A robot's forearm needs a hollow link between its elbow and its first wrist joint, whose end faces stand 121.3 mm apart. Both have a 54 mm bore, 9 mm deep, in a lip 61 mm across, which a flat rubber ring, 8 mm wide, brings to 64 mm once the screws are in. Each lip has a 3 mm dowel slot, 5 mm deep from the face, and six countersunk M3 holes 3.95 mm from the face, 60° apart and starting 30° from the slot. The wrist's slot lies opposite the elbow's.

A saddle for a 54 mm tube, 32 mm wide, is strapped on with its middle 44 mm from the elbow's face. Power and bus wires pass through the inside. The link sees 33 N m in bending and about 10 N m in twist, and must feel rigid. Indoors; 2,000 a year.

Everything here is round, so the tube is turned from 6061-T6, drilled and anodised. A casting would need the same turning at both ends.

The saddle sets the 54 mm outside. A 45 mm bore leaves a 4.5 mm wall, which gives the M3 threads enough metal and the wires ample room. Stress is small: 33,000 × 27 / 216,000 = 4.1 MPa in the plain tube, and little more at the spigots. The size is there for stiffness; over its length the tube bends about 0.0003 rad.

Both ends flare to 64 mm to meet their neighbours flush, and carry spigots 53.95 mm across and 8.5 mm long. The radial threads stand 3.85 mm from the shoulder, 0.1 mm nearer than the countersinks, so the screws pull the shoulder tight. A dowel hole in each spigot, the two on opposite sides, clocks the wrist and takes the twist: 10 N m at 28.5 mm is 350 N.

The part in CadQuery (millimetres):

```python
"""Forearm tube."""

import cadquery as cq

FOREARM = 213.2
WRIST_LENGTH = 85.4
SEAM = 0.5  # air between two links

D = 64  # housing
NOSE = 42  # port's axis to the housing's output end
PORT = WRIST_LENGTH - NOSE - SEAM  # joint's axis to the port's face
BAND = 8  # width of the flat ring
SOCKET = 54  # port's bore
SEAM_SCREW = 3  # thread
SPIGOT = BAND + 0.5  # length of the spigot that goes into a port

SEAM_PIN = 3
SEAM_PIN_Z = -3
SEAM_PLAY, SEAM_DRAW = 0.05, 0.1  # of a spigot in its port; its threads lie so much nearer its shoulder than the port's countersinks, so the screws' cones draw it tight
PIN_PRESS = 0.02
LEAD_IN = 0.4
FORE_TUBE_D = 54
FORE_TUBE_BORE = 45
ELBOW_PORT = 49
FORE_TUBE = FOREARM - ELBOW_PORT - PORT
SCREW_HEAD = 5.6  # DIN 965, M3

# The radial screws stand as far from the port's face as the flat ring covers them.
SEAM_SINK = SCREW_HEAD + 0.3 + 2 * SEAM_DRAW
SEAM_Z = SEAM_SINK / 2 + 1 - BAND


def spigot(face, way, bore):
    """The half section of a spigot that stands on z = face, from its bore round to its shoulder."""
    r, end = (SOCKET - SEAM_PLAY) / 2, face + way * SPIGOT
    return [(bore / 2, end - way * LEAD_IN), (bore / 2 + LEAD_IN, end), (r - LEAD_IN, end), (r, end - way * LEAD_IN), (r, face)]


def rings(*heights):
    """Selects the circular edges centred at these heights on the axis."""
    return lambda e: e.geomType() == "CIRCLE" and any(abs(e.Center().z - z) < 0.01 for z in heights)


def seam_screws(z):
    """The six screws of a seam."""
    screws = cq.Workplane("XY")
    for a in (30, 90, 150):
        bore = cq.Workplane("YZ").circle(SEAM_SCREW / 2).extrude(D / 2, both=True)
        screws = screws.add(bore.rotate((0, 0, 0), (0, 0, 1), a).translate((0, 0, z)))
    return screws.combine()


def seam_pin():
    """A countersunk dowel hole, from the spigot's +x side into the bore."""
    mouth, r = (SOCKET - SEAM_PLAY) / 2, (SEAM_PIN - PIN_PRESS) / 2
    sink = (SEAM_PIN + 0.6) / 2
    floor = FORE_TUBE_BORE / 2 - 2
    return (
        cq.Workplane("XZ")
        .polyline([(mouth + 0.2, 0), (mouth + 0.2, sink + 0.2), (mouth - (sink - r), r), (floor, r), (floor, 0)])
        .close()
        .revolve(360, (0, 0), (1, 0))
    )


r, end = FORE_TUBE_D / 2, FORE_TUBE
section = [
    *spigot(0, -1, FORE_TUBE_BORE),
    (D / 2, 0), (D / 2, 3), (r, 9), (r, end - 9), (D / 2, end - 3), (D / 2, end),
    *spigot(end, 1, FORE_TUBE_BORE)[::-1],
]

tube = (
    cq.Workplane("XZ")
    .polyline(section)
    .close()
    .revolve(360, (0, 0), (0, 1))
)
tube = tube.edges().filter(rings(3, end - 3)).fillet(2)
tube = tube.edges().filter(rings(9, end - 9)).fillet(8)

screw_z = SEAM_Z + SEAM_DRAW
result = (
    tube
    .cut(seam_screws(screw_z))
    .cut(seam_pin().translate((0, 0, SEAM_PIN_Z)))
    .cut(seam_screws(end - screw_z))
    .cut(seam_pin().rotate((0, 0, 0), (0, 0, 1), 180).translate((0, 0, end - SEAM_PIN_Z)))
)
```
